A lifting fork ends in front of an upright plate that carries its guide and motor, and a pair of these parts joins the two. Heights are from the floor with the fork down, lengths from the fork's rear end. The fork offers a 15 mm thick bulkhead there, 35 to 79 high, and a top plate whose upper face is at 85; the upright plate's face is 101 behind. A motor 80 wide and a gearbox 62 wide lie between the pair. The worst load is a 75 kg person on the fork's tip, 1,270 ahead, and the cables need a point to be tied to. 1,600 a year.

736 N at 1,270 mm bend the joint with 935 N m. Two upright plates resist that best on edge. At the fork's end each is 77 deep and 6 thick, so the pair has 11,900 mm³, and the stress is 79 MPa. S355 leaves a wide margin for the welds.

Towards the upright plate the depth grows from 77 to 115, from 35 to 150 high, for a long weld there. At the front, a nose reaches 15 over the fork's top plate, as far as the bulkhead's thickness, and is welded down on it. So the plate grips the fork from behind and from above.

Six millimetres also leaves the space between the pair to motor and gearbox. A 6 mm hole, 30 behind the fork's end, takes the cable tie.

The plate is laser-cut and has no bend, so the same part serves both sides.

CAD program (FreeCAD, mm):

```python
"""Tail plate. z is the height from the floor; the fork's rear end lies at y = 545, and y grows to the rear."""

import FreeCAD as App
import Part
from FreeCAD import Vector

BLOCK_H = 30
SHIM_T = 1
POST_Y1 = 615
FORK_Z = 85
FORK_Y1 = 545
BULKHEAD_T = 15
TOE_Z = 35
BULKHEAD_Y = FORK_Y1 - BULKHEAD_T
TAIL_T = 6
TAIL_Z = 150
TAIL_TIE = (575, 114)
DRIVE_Y = POST_Y1 + BLOCK_H + SHIM_T


def outline(x, *points):
    """A polygon face through its (y, z) corners, in the plane at x."""
    corners = [Vector(x, y, z) for y, z in points]
    return Part.Face(Part.makePolygon(corners + corners[:1]))


tail = outline(
    -TAIL_T / 2,
    (FORK_Y1, TOE_Z),
    (DRIVE_Y, TOE_Z),
    (DRIVE_Y, TAIL_Z),
    (DRIVE_Y - 20, TAIL_Z),
    (BULKHEAD_Y, FORK_Z + 20),
    (BULKHEAD_Y, FORK_Z),
    (FORK_Y1, FORK_Z),
).extrude(Vector(TAIL_T, 0, 0))
tail = tail.cut(Part.makeCylinder(TAIL_T / 2, TAIL_T + 2, Vector(-TAIL_T / 2 - 1, *TAIL_TIE), Vector(1, 0, 0)))  # for the tie of the fork's leads

result = tail
Part.show(result)
```
